Anyone nearby must be able to stop a robotic mower by hitting one large red button on its top. Heights are from the floor of the recess in the deck where it sits.

- Recess: 43.5 × 105.5 mm at the floor, with round ends.
- Two guides in the deck, 56 mm apart on the long axis: bores Ø8.7 at the top and Ø8.5 at the bottom, from +2 to −8 mm. An O-ring 8 × 1.5 sits at the top of each, in a Ø10.65 seat. A washer on each guide, 8.4 mm inside, 16 outside and 1.6 thick, keeps the O-ring in and carries the spring.
- Two springs, Ø11.5 outside and 9.7 inside, stand round the guide axes from +3.6 to +16.6 mm. Together they push with about 20 N.
- A yoke, 3 mm thick, must hang at −8 mm on both axes and move with the button.
- Stroke: 4.5 mm.
- A blow of 200 N must not harm the guides.
- Top no higher than 25 mm. Sun and rain; 20,000 a year.

I make the button one hollow moulding in ASA, which holds its red in the sun, with walls of about 2.4 mm. It measures 42 × 104 mm and has round ends, so it fills the recess with a small gap all round and can be hit anywhere.

Its lower edge rests 4.5 mm above the floor. At the end of the stroke the whole edge lands on the deck, so a 200 N blow goes into the floor and not into guides or springs. The top is at 19 mm, and its underside at 16.6 mm is the seat of the springs.

Two stems grow from that underside to −8 mm. They taper from 8.4 to about 7.9 mm for draft, slide freely in the bores, clear the washers even at full stroke (8.2 mm in a hole of 8.4) and pass the O-rings at about 8 mm, which squeezes the rings by roughly 0.2 mm. Each has a 3.5 mm pilot hole from below for the screw that holds the yoke. Fillets at the stems' roots are kept to 0.6 mm, inside the springs' end coils.

The part in CadQuery (millimetres):

```python
"""Stop button, centred on x = y = 0. z is up from the lawn: the recess's floor is at z = 215 (STOP_WELL_Z)."""

import math
import cadquery as cq

PIN_DRAFT = 0.6  # degrees on bosses, ribs and bores
CORNER_R = 1.5


def tan(degrees):
    return math.tan(math.radians(degrees))


def peg(d, z0, z1, at=(0, 0), draft=PIN_DRAFT):
    """A boss or core pin, d across at z0, that narrows toward z1."""
    height = abs(z1 - z0)
    return cq.Solid.makeCone(
        d / 2, d / 2 - height * tan(draft), height, cq.Vector(at[0], at[1], z0), cq.Vector(0, 0, z1 - z0)
    )


def outline(length, width, radius, z):
    """A rectangle with round corners, at height z."""
    x, y = length / 2, width / 2
    i, j = x - radius, y - radius
    return (
        cq.Workplane("XY", origin=(0, 0, z))
        .moveTo(x, -j)
        .lineTo(x, j)
        .tangentArcPoint((i, y), relative=False)
        .lineTo(-i, y)
        .tangentArcPoint((-x, j), relative=False)
        .lineTo(-x, -j)
        .tangentArcPoint((-i, -y), relative=False)
        .lineTo(i, -y)
        .tangentArcPoint((x, -j), relative=False)
        .close()
        .val()
    )


PILOT = 3.5
STOP, STOP_TRAVEL, STOP_WELL_Z = (42, 104), 4.5, 215
STOP_Z = STOP_WELL_Z + STOP_TRAVEL
STOP_STEMS = [(0, 28), (0, -28)]
STOP_BUSH = (207, 217)
STOP_TOP, STOP_WALL = 234, 2.4


def stop_form(wall=0):
    """A drafted body through levels of (height, inset)."""
    levels = [
        (STOP_Z - wall, wall),
        (STOP_TOP - 5 - 0.5 * wall, wall + 0.7),
        (STOP_TOP - wall, 0.4 * wall + 5.5),
    ]
    radius = STOP[0] / 2 - 0.1
    return cq.Solid.makeLoft(
        [outline(STOP[0] - 2 * inset, STOP[1] - 2 * inset, radius - inset, z) for z, inset in levels], True
    )


ceiling = STOP_TOP - STOP_WALL
shoulder = STOP_TOP - 5 - 0.5 * STOP_WALL

button = cq.Workplane(obj=stop_form()).cut(cq.Workplane(obj=stop_form(STOP_WALL)))
button = (
    button.edges()
    .filter(lambda e: min(abs(e.Center().z - ceiling), abs(e.Center().z - shoulder)) < 0.01)
    .fillet(CORNER_R)
)

for at in STOP_STEMS:
    button = button.union(cq.Workplane(obj=peg(8.4, STOP_TOP - 1, STOP_BUSH[0], at)))

# inside the springs' end coils
button = button.edges(
    cq.selectors.BoxSelector((-1, -29, ceiling - 0.1), (1, 29, ceiling + 0.1))
).fillet(0.6)

for at in STOP_STEMS:
    button = button.cut(cq.Workplane(obj=peg(PILOT, STOP_BUSH[0], ceiling, at)))

result = button
```
